This sole carries a suction pool cleaner over plaster, tile and liner, sweeps a 305 mm path, and must turn 1,000 downward pulses a minute, up to 127 N in all, into travel toward -x; 30,000 a year are needed. With the hose axis at x = y = 0 and the floor at z = 0, it holds to a 3 mm plate with its underside at z = 14.5, whose edge lies 2.2 mm outside a trapezoid with corners at (-93.5, ±103) and (50, ±145.8), rounded 22 and 12 mm, its ends bowed to 230 mm; the plate has 5.2 mm holes at (-58, ±40), (-1, ±62), (2, ±112) and (40, ±40). It leaves free a mouth 84 by 61 mm centred at x = -10, 14 mm hood tabs at (-93.5, ±46) and (50, ±90), and two flaps, y = ±44 to ±110, on 3 mm rods at x = 18, z = 14.5, which trail at 45 degrees and lift 20. The rods stand out 5 mm at each end of a flap, and the sole holds them up against the plate. The hood's skirt stands on the plate with its outside on the trapezoid, and the plate's gate, 14 mm wide, may leave 0.8 mm on the middle of its rear edge.

The sole must grip, bend and not scratch, so I mould it in soft TPU, about 75 Shore A. Twenty-eight oval fingers lean 29 degrees with their tips to the rear: each pulse bends them and pushes the head toward -x. Shared evenly, 127 N is 4.5 N a finger. At the top of the shank, 5.8 mm from the foot's centre, that bends it at about 0.9 MPa, on the section square to the finger, 6.1 by 7.6 mm. The feet are flared for grip.

Outer fingers line both ends. Four more a side form a lane that stays open from the front to the mouth. Tabs thinning from 2.2 to 1.2 mm stop 0.8 mm above the floor, so they carry no weight and fold over leaves.

A lip reaches 2 mm over the plate's edge, and eight barbed studs button the middle to its holes. Both strip from the mould because the material is soft. The rear edge of each flap window stops the flap when it lifts.

The model, in build123d:

```python
"""Shoe."""

import math
from build123d import *

FINE_DRAFT = 0.6  # the default of tapered(); the blocks cut from the sole are straight
GATE_ROOM = 0.8  # left free for the vestige of a gate
PLAY = 0.2  # running clearance of moulded pieces, on the diameter for shafts
FRONT_X, REAR_X = -93.5, 50
FRONT_Y, REAR_Y = 103, 145.8  # half widths at the sharp corners
END_BOW = 230
FRONT_R, REAR_R = 22, 12
SOLE_Z, SOLE_T = 11.8, 2.7
FLOOR_Z = SOLE_Z + SOLE_T  # underside of the housing
DECK_Z = FLOOR_Z + 3  # top of the housing's floor; the hood stands here
RIM_Z, RIM_W, RIM_EDGE = (13, 19), 6.5, 1.2
FLANGE_W = 2.2  # of the housing, under the shoe's lip
HOUSING_GATE_W = 14  # on the flange's rear edge, where the shoe's groove has a pocket for it
ROOT_Z, FINGER_LEAN, TAB_LEAN, WIDE_TAB_LEAN = 13.5, 29, 13, 21
FINGER = [(ROOT_Z, 8.6, 8.4), (10.5, 7, 7.6), (2.4, 6.8, 7.2), (0.8, 8.6, 8.4), (0, 8.4, 8.2)]  # height, length, width: a slim shank on a flared foot
FINGER_PITCH, FINGER_ROWS = 13.3, 10
FIRST_ROW_X, FINGER_OUT = -90, 2.5  # roots of the outer fingers
FUNNEL_Y = (86, 74, 62, 50)  # in every second row an inner finger lines the open lane to the mouth
TAB_T, TAB_PITCH, TAB_SLIT, TAB_COUNT = (2.2, 1.2), 12.1, 1.4, 7  # thickness at root and tip
TAB_CLEAR = 0.8  # the tabs carry no weight: they sweep the floor when the fingers give, and fold back over leaves
WIDE_TABS = [(51, 71.5), (73, 94)]
STUD_D, STUD_BARB = 5, 0.8  # soft studs button the sole to the housing
STUDS = [(x, side * y) for x, y in ((-58, 40), (-1, 62), (2, 112), (40, 40)) for side in (1, -1)]
CORNER_PAD, CORNER_PAD_AT = (1.4, 7, 2.4), 152  # a small pad on each front corner of the rim
FLAP_X, FLAP_Y, FLAP_PIN_D, FLAP_PIN_L = 18, (44, 110), 3, 5
FLAP_T = 2.4
FLAP_SLOPE = 45
FLAP_LIFT = 20
FLAP_ROOM = 3.2
HOOD_WALL = 2.5
HOOD_TABS = [(FRONT_X, -46), (FRONT_X, 46), (REAR_X, -90), (REAR_X, 90)]
HOOD_TAB_W = 14
BARB = 1.2
OSC_X = -10
SWING = 13
ARCH_R = 31
ARCH_DROP = 37
ARCH_LEG = 3
LIP_OUT = 2.6
CHAMBER_Y = 30


def tan(degrees):
    return math.tan(math.radians(degrees))


def around(radius, degrees, centre=(0, 0)):
    return Vector(centre[0] + radius * math.cos(math.radians(degrees)), centre[1] + radius * math.sin(math.radians(degrees)))


def heading(a, b):
    return math.degrees(math.atan2(b[1] - a[1], b[0] - a[0]))


def crossing(a, ra, b, rb, side):
    """The point that lies ra from a and rb from b, to the left (1) or right (-1) of the line."""
    d = math.dist(a[:2], b[:2])
    return tuple(around(ra, heading(a, b) + side * math.degrees(math.acos((ra * ra + d * d - rb * rb) / (2 * ra * d))), a))[:2]


def arc(centre, radius, start, end):
    return Edge.make_three_point_arc(*(around(radius, a, centre) for a in (start, (start + end) / 2, end)))


def closed(edges):
    """A wire through these edges, with straight lines across the gaps."""
    out = []
    for a, b in zip(edges, edges[1:] + edges[:1]):
        out += [a] + ([Edge.make_line(a @ 1, b @ 0)] if (a @ 1 - b @ 0).length > 1e-5 else [])
    return Wire(out)


def lifted(shape, z):
    return shape.moved(Location((0, 0, z)))


def tapered(x, y, z, draft=FINE_DRAFT):
    """A block between two x, two y and two z that narrows from the first z toward the second."""
    k = abs(z[1] - z[0]) * tan(draft)
    x, y = sorted(x), sorted(y)
    return Solid.make_loft([Wire.make_polygon([(x[0] + d, y[0] + d, h), (x[1] - d, y[0] + d, h), (x[1] - d, y[1] - d, h), (x[0] + d, y[1] - d, h)]) for h, d in zip(z, (0, k))], ruled=True)


def turned(points, at=(0, 0)):
    """The solid that a profile of (radius, z) sweeps round an upright axis."""
    return Solid.revolve(Face(Wire.make_polygon([(r, 0, z) for r, z in points])), 360, Axis.Z).moved(Location((*at[:2], 0)))


def pin(d, z, at=(0, 0), draft=0):
    """A round pin of diameter d at the first z, which narrows toward the second."""
    return turned([(0, z[0]), (d / 2, z[0]), (d / 2 - abs(z[1] - z[0]) * tan(draft), z[1]), (0, z[1])], at)


def across(x, z):
    """Places a piece with its own z along the head's y, on the axis through x and z; its own y points down."""
    return Location((x, 0, z), (-90, 0, 0))


def end_centre(front, front_y, rear, rear_y, bow):
    return crossing((front, front_y), bow, (rear, rear_y), bow, -1)


def plan(front, front_y, rear, rear_y, bow, front_r, rear_r, inset=0):
    """A trapezoid with bowed ends and round corners."""
    cx, cy = end_centre(front, front_y, rear, rear_y, bow)
    a, b = [(x, cy + math.sqrt((bow - r) ** 2 - (x - cx) ** 2)) for x, r in ((rear - rear_r, rear_r), (front + front_r, front_r))]
    ta, tb = heading((cx, cy), a), heading((cx, cy), b)
    half = [(a, rear_r, 0, ta), ((cx, cy), bow, ta, tb), (b, front_r, tb, 180)]
    other = [((c[0], -c[1]), r, -end, -start) for c, r, start, end in half[::-1]]
    return closed([arc(c, r - inset, start, end) for c, r, start, end in half + other])


def footprint(inset, z):
    return lifted(plan(FRONT_X, FRONT_Y, REAR_X, REAR_Y, END_BOW, FRONT_R, REAR_R, inset), z)


def end_y(x, inset):
    """Half width of the footprint at x."""
    cx, cy = end_centre(FRONT_X, FRONT_Y, REAR_X, REAR_Y, END_BOW)
    return cy + math.sqrt((END_BOW - inset) ** 2 - (x - cx) ** 2)


def slab(inset, z, draft=0):
    return Solid.make_loft([footprint(inset, z[0]), footprint(inset + abs(z[1] - z[0]) * tan(draft), z[1])], ruled=True) if draft else Solid.extrude(Face(footprint(inset, z[0])), (0, 0, z[1] - z[0]))


CORNER_Y = end_y(FRONT_X + FRONT_R, FRONT_R)
LIP = Vector(ARCH_R + LIP_OUT, ARCH_DROP + ARCH_LEG).rotate(Axis.Z, -SWING)  # its x is about half the mouth's length, set by the swing of the rocking part above
CHAMBER_X = LIP.X


def finger_roots():
    """A row along each end of the sole, and a funnel of inner fingers; the front stays open to the mouth."""
    rows = [FIRST_ROW_X + row * FINGER_PITCH for row in range(FINGER_ROWS)]
    outer = [(x, end_y(x, -FINGER_OUT) - (2 if x == FIRST_ROW_X else 0)) for x in rows]
    return [(x, side * y) for x, y in outer + list(zip(rows[1::2], FUNNEL_Y)) for side in (1, -1)]


def finger():
    """A tread with its tip to the rear. In 75 Shore A the 28 of them sink 1 mm under a pulse of suction, and step 1.5 mm."""
    return Solid.make_loft([Wire([Edge.make_ellipse(length / 2, width / 2)]).moved(Location(((ROOT_Z - z) * tan(FINGER_LEAN), 0, z))) for z, length, width in FINGER], ruled=True)


def tabs():
    small = [((k - TAB_COUNT / 2) * TAB_PITCH + TAB_SLIT / 2, (k + 1 - TAB_COUNT / 2) * TAB_PITCH - TAB_SLIT / 2) for k in range(TAB_COUNT)]
    wide = WIDE_TABS + [(-b, -a) for a, b in WIDE_TABS]
    front = [(FRONT_X - RIM_W + 0.5, a, b, lean) for spans, lean in ((small, TAB_LEAN), (wide, WIDE_TAB_LEAN)) for a, b in spans]
    rear = [(REAR_X - 6, a, b, TAB_LEAN) for a, b in small]
    corner = lambda y: FRONT_R + RIM_W - math.sqrt((FRONT_R + RIM_W) ** 2 - max(abs(y) - CORNER_Y, 0) ** 2)  # the outermost follow the rim round
    ring = lambda x, a, b, lean, t, z: Wire.make_polygon([(x + corner(y) + d + (ROOT_Z - z) * tan(lean), y, z) for y, d in ((a, 0), (a, t), (b, t), (b, 0))])
    return [Solid.make_loft([ring(*tab, t, z) for t, z in zip(TAB_T, (ROOT_Z, TAB_CLEAR))], ruled=True) for tab in front + rear]


def flap_rod(side, d, extra=0):
    return pin(d, (side * (FLAP_Y[0] - FLAP_PIN_L - extra), side * (FLAP_Y[1] + FLAP_PIN_L + extra))).moved(across(FLAP_X, FLOOR_Z))


def tab_slot(x, y, outside, z):
    out = math.copysign(1, x)
    return tapered((x - out * (HOOD_WALL + BARB), x + out * outside), (y - HOOD_TAB_W / 2 - 0.3, y + HOOD_TAB_W / 2 + 0.3), z, 0)


raised = FLAP_SLOPE - FLAP_LIFT
window = (SOLE_T + FLAP_T / 2 / math.cos(math.radians(raised))) / tan(raised)  # its rear edge stops the flap
with BuildPart() as shoe:
    add(slab(-RIM_W, RIM_Z))
    fillet(shoe.faces().sort_by(Axis.Z)[-1].edges(), RIM_EDGE)
    add(Solid.make_loft([footprint(-FLANGE_W, SOLE_Z), footprint(-FLANGE_W - 1.2, RIM_Z[0] + 0.2)], ruled=True))
    with Locations([Location(around(FRONT_R + RIM_W - 0.2, side * CORNER_PAD_AT, (FRONT_X + FRONT_R, side * CORNER_Y)) + Vector(0, 0, RIM_Z[0]), (0, 0, side * CORNER_PAD_AT)) for side in (1, -1)]):
        Box(*CORNER_PAD, align=(Align.CENTER, Align.CENTER, Align.MIN))
    add(slab(-PLAY, (FLOOR_Z, RIM_Z[1])), mode=Mode.SUBTRACT)
    add(slab(-FLANGE_W, (FLOOR_Z, DECK_Z)), mode=Mode.SUBTRACT)
    add(tapered((REAR_X, REAR_X + FLANGE_W + GATE_ROOM), (-HOUSING_GATE_W / 2 - 1, HOUSING_GATE_W / 2 + 1), (FLOOR_Z, DECK_Z), 0), mode=Mode.SUBTRACT)
    r, head = STUD_D / 2, DECK_Z + PLAY
    add([turned([(0, FLOOR_Z), (r, FLOOR_Z), (r, head), (r + STUD_BARB, head), (r - 0.8, head + 3), (0, head + 3)], at) for at in STUDS])
    add([finger().moved(Location((x, y, 0))) for x, y in finger_roots()] + tabs())
    # the mouth, and windows for the flaps and the hood's tabs
    add(tapered((OSC_X - CHAMBER_X - 1, OSC_X + CHAMBER_X + 1), (-CHAMBER_Y - 1.5, CHAMBER_Y + 1.5), (SOLE_Z, FLOOR_Z), 0), mode=Mode.SUBTRACT)
    for side in (1, -1):
        add(tapered((FLAP_X - FLAP_ROOM, FLAP_X + window), (side * (FLAP_Y[0] - 0.3), side * (FLAP_Y[1] + 0.3)), (SOLE_Z, FLOOR_Z), 0), mode=Mode.SUBTRACT)
        add(flap_rod(side, FLAP_PIN_D + 0.3, GATE_ROOM), mode=Mode.SUBTRACT)
    add([tab_slot(x, y, BARB + 0.4, (SOLE_Z, FLOOR_Z)) for x, y in HOOD_TABS], mode=Mode.SUBTRACT)

result = shoe.part
```
